The screen of our angiography room hangs from a level steel box beam, 140 mm deep front to back, 80 mm high, with 8 mm walls and outer corners of 16 mm radius. Both ends are open and need closing.

The same part carries the tubular guard loop that runs round the screen. The loop's tube, 30 × 2 mm steel, arrives square to the beam's end. Its axis is 45 mm in front of the beam's axis and 13 mm above it. The tube will be cut to length to suit you.

The loop weighs 5.4 kg and is held at both ends of the beam. Staff push the screen about by it: allow 100 N, front to back, on its lowest run, 938 mm below the tube's end. All of it is painted after joining. 600 a year.

A plate does both jobs. It is laser-cut from 5 mm S235, which welds to the beam and to the tube alike.

The outline repeats the beam's: 140 × 80 mm with 16 mm corners. The edges finish flush, so the weld runs round one continuous line. Square edges would leave the weld no groove: the bead would stand proud, and grinding it level would take most of it away. So the plate has a bevel of 3 mm at 45° all round the face that meets the beam. The weld fills it and is ground flush, and paint covers it without a step.

The tube lands wholly on the plate. Its edge is 70 − 45 − 15 = 10 mm from the front and 40 − 13 − 15 = 12 mm from the top, which leaves room for a weld all round.

The push on the loop gives 100 N × 0.938 m / 2 = 47 N m at each end. It twists the plate in its own plane, where a plate is stiffest. The plate closes the beam, and the weld holds everything.

With a plain plate on each end the loop's tube is sealed, and the air heated in it blows out through the last of the weld and leaves it porous. So the plate has a 5 mm hole on the tube's axis, 45 mm in front of the beam's axis and 13 mm above it. The tube then breathes into the beam, which has cable holes of its own, and the hole is out of sight. With this hole and the bevel, the plates for the beam's two ends are mirror images: all 600 are cut alike, then 300 are bevelled on one face and 300 on the other. The program draws the plate for the right end, seen from the front.

CAD program (build123d, mm):

```python
"""Yoke cap for the beam's right end, seen from the front (the left end's is its mirror image): x runs along the beam, y to the back, and z up from the floor; the beam's axis is at y = 0, z = 2145."""

import math
from build123d import *

YOKE_SECTION = (140, 80, 8)
YOKE_TOP = 2185
YOKE_CAP = 5
YOKE_BEVEL = 3  # the groove for the weld to the beam
LOOP_Y, LOOP_TOP = -45, 2158  # the axis of the loop's tube
VENT_D = 5
X = Vector(1, 0, 0)
Y = Vector(0, 1, 0)


def sin(angle): return math.sin(math.radians(angle))


def tan(angle): return math.tan(math.radians(angle))


def rectangle(x0, x1, y0, y1, r=0): return [(x0, y0, r), (x1, y0, r), (x1, y1, r), (x0, y1, r)]


def centred(length, width, r=0): return rectangle(-length / 2, length / 2, -width / 2, width / 2, r)


def path(points, radii, closed=False):
    """Straights through the points, joined by arcs."""
    points, runs = [Vector(*p) for p in points], []
    for k, (p, r) in enumerate(zip(points, radii)):
        if r and (closed or 0 < k < len(points) - 1):
            a, b = (points[k - 1] - p).normalized(), (points[(k + 1) % len(points)] - p).normalized()
            half = a.get_angle(b) / 2
            runs.append((p + a * (r / tan(half)), p + (a + b).normalized() * (r / sin(half) - r), p + b * (r / tan(half))))
        else:
            runs.append((p,))
    edges = []
    for k, run in enumerate(runs):
        edges += [Edge.make_three_point_arc(*run)] if len(run) == 3 else []
        after = runs[(k + 1) % len(runs)][0]
        if (closed or k < len(runs) - 1) and (after - run[-1]).length > 1e-6:
            edges.append(Edge.make_line(run[-1], after))
    return Wire(edges)


def area(points): return sum(a[0] * b[1] - a[1] * b[0] for a, b in zip(points, [*points[1:], points[0]])) / 2


def outline(points, *cells):
    """A sketch from corners (x, y) or (x, y, radius), less its cells."""
    wires = [path([p[:2] for p in row], [p[2] if len(p) > 2 else 0 for p in row], True) for row in (q if area(q) > 0 else q[::-1] for q in (points, *cells))]
    return Face(wires[0], wires[1:])


def plate(points, thickness, plane=Plane.XY, mode=Mode.ADD): extrude(plane * outline(points), thickness, dir=plane.z_dir, mode=mode)


with BuildPart() as piece:
    plate(centred(*YOKE_SECTION[:2], 2 * YOKE_SECTION[2]), YOKE_CAP, Plane((-YOKE_CAP / 2, 0, YOKE_TOP - YOKE_SECTION[1] / 2), Y, X))
    chamfer(piece.faces().sort_by(Axis.X)[0].edges(), YOKE_BEVEL)  # round the face that meets the beam
    add(Solid.make_cylinder(VENT_D / 2, YOKE_CAP, Plane((-YOKE_CAP / 2, LOOP_Y, LOOP_TOP), z_dir=X)), mode=Mode.SUBTRACT)  # lets the tube breathe into the beam

result = piece.part
```
